The centre of a gripper's head is open where three jaw slots meet, and chips over 1 mm must stay out. Depths are from the head's top face. There is a round seat, 20.2 mm across and 0.9 deep, over a 15 mm hole; a rod below rises to 3.3 deep. The slots are 12 mm wide and run outward at 120°. In each a jaw moves between radius 9.8, open, and 3.8, closed. At its inner end the jaw has a slit 7.4 mm long, from 1.2 deep to 0.1 above the face, under a thin lip. The jaws slide in after the cover is laid down. There is no load on it but dirt and handling, and it must not fall out in any position of the hand. 1,500 a year.

The jaws' lips can hold the cover, so it needs no screws. A plain disc to fit the seat has a radius of 9.9 mm, and open jaws would overlap it by only 0.1. I add three tabs, 11.6 mm wide, that run into the slots to radius 10.8. They stay 1 mm under the lips with the jaws open. With the jaws closed, the slits end at radius 11.2, still 0.4 mm clear.

The sheet is 0.8 mm thick, so it lies below the head's face and passes freely through the 1.3 mm slits. Disc and tabs have 0.4 mm of play in width, and the cover floats without dragging on a jaw.

It is a flat outline with rounded tab corners: 304 stainless, laser cut and tumbled to take off the burr.

The model, in CadQuery:

```python
"""Cover."""

import cadquery as cq

ARMS = (90, 210, 330)
NECK_W = 12
COVER_D = 19.8
COVER_T = 0.8
COVER_PLAY = 0.4
COVER_TAB_R, COVER_TAB_CORNER = 10.8, 0.5  # tabs under the jaws' lips

tab = (
    cq.Workplane("XY")
    .box(COVER_TAB_R, NECK_W - COVER_PLAY, COVER_T, centered=(False, True, False))
    .edges("|Z and >X")
    .fillet(COVER_TAB_CORNER)
)

cover = cq.Workplane("XY").circle(COVER_D / 2).extrude(COVER_T)
for angle in ARMS:
    cover = cover.union(tab.rotate((0, 0, 0), (0, 0, 1), angle))

result = cover
```
